A toy rover built from 8 mm bricks needs a riser that lifts a motor unit to the right height for its gears, and also levels the top of a brick tower.

- Datum: the middle of the underside.
- Below: two rows of four studs, 8 mm apart both ways, each 4.8 across and 1.7 high.
- Above: pieces with standard sockets on the same grid, which must sit exactly 3.2 mm above the datum.
- Neighbours may stand on the grid on every side, so it must stay inside 32 × 16 mm.
- A jammed motor twists it with up to 80 N mm about its long axis. It must not lift off.
- Pressed on and pulled off by children's hands, many times, indoors.
- 60,000 a year.

The grid fixes the outline and height. What is left to settle is how the plate grips and how it moulds.

If this plate takes the whole twist, its two rows, 8 mm apart, see 80 / 8 = 10 N, or 2.5 N a stud. A stud should hold a few newtons, which is to be tested. To get that, the walls and three tubes between the studs, 6.53 mm outside, press on each stud by 0.01 mm a side. These faces are straight, because draft there would change the grip along the stud.

The roof is 1.1 mm thick, which leaves 0.4 mm over the studs below, so the plate seats on its rim. The walls are 1.5 mm and the tubes' about 1 mm.

ABS suits this: it is stiff, holds its size and springs back after many builds. The outside stands 0.1 mm inside the grid on each side and has 0.5 degrees of draft. Nothing is undercut, so a plain two-plate mould makes it.

The model, in CadQuery:

```python
"""Wide plate."""

import math
import cadquery as cq

PITCH = 8
PLATE = 3.2
GAP = 0.1  # each side face stands back from the grid
STUD_D, STUD_H, STUD_EDGE = 4.8, 1.7, 0.2
STUD_GRIP = 0.01  # interference a side: a stud holds with a few newtons; these faces are tooled to 0.005, as on all such bricks
ROOF, INSIDE_R = 1.1, 0.3
SEAT = PLATE - ROOF  # straight height of the faces that grip a stud
DRAFT = 0.5
SLOPE = math.tan(math.radians(DRAFT))
TUBE_D = PITCH * math.sqrt(2) - STUD_D + 2 * STUD_GRIP
TUBE_BORE = 4.6


def clutch():
    """The tube between studs under a brick: straight where it grips."""
    r, bore = TUBE_D / 2, TUBE_BORE / 2
    return (
        cq.Workplane("XZ")
        .polyline([(bore, 0), (r - STUD_EDGE, 0), (r, STUD_EDGE), (r, SEAT), (bore - 2 * SLOPE * SEAT, SEAT)])
        .close()
        .revolve(360, (0, 0), (0, 1))
    )


def underside(nx, ny):
    """The room under a brick, whose walls grip the studs below."""
    length, width = ((n - 1) * PITCH + STUD_D - 2 * STUD_GRIP for n in (nx, ny))
    return (
        cq.Workplane("XY")
        .box(length, width, SEAT, centered=(True, True, False))
        .edges("|Z")
        .fillet(2 * INSIDE_R)
        .faces(">Z")
        .edges()
        .fillet(INSIDE_R)
    )


nx = 4
ny = 2
height = PLATE

body = (
    cq.Workplane("XY")
    .rect(nx * PITCH - 2 * GAP, ny * PITCH - 2 * GAP)
    .extrude(height, taper=DRAFT)
)
knobs = (
    cq.Workplane("XY", origin=(0, 0, height))
    .rarray(PITCH, PITCH, nx, ny)
    .circle(STUD_D / 2)
    .extrude(STUD_H)
)
piece = body.union(knobs).faces(">Z").edges().chamfer(STUD_EDGE).cut(underside(nx, ny))

tube = clutch()
for i in range(nx - 1):
    piece = piece.union(tube.translate(((i - (nx - 2) / 2) * PITCH, 0, 0)))

result = piece
```
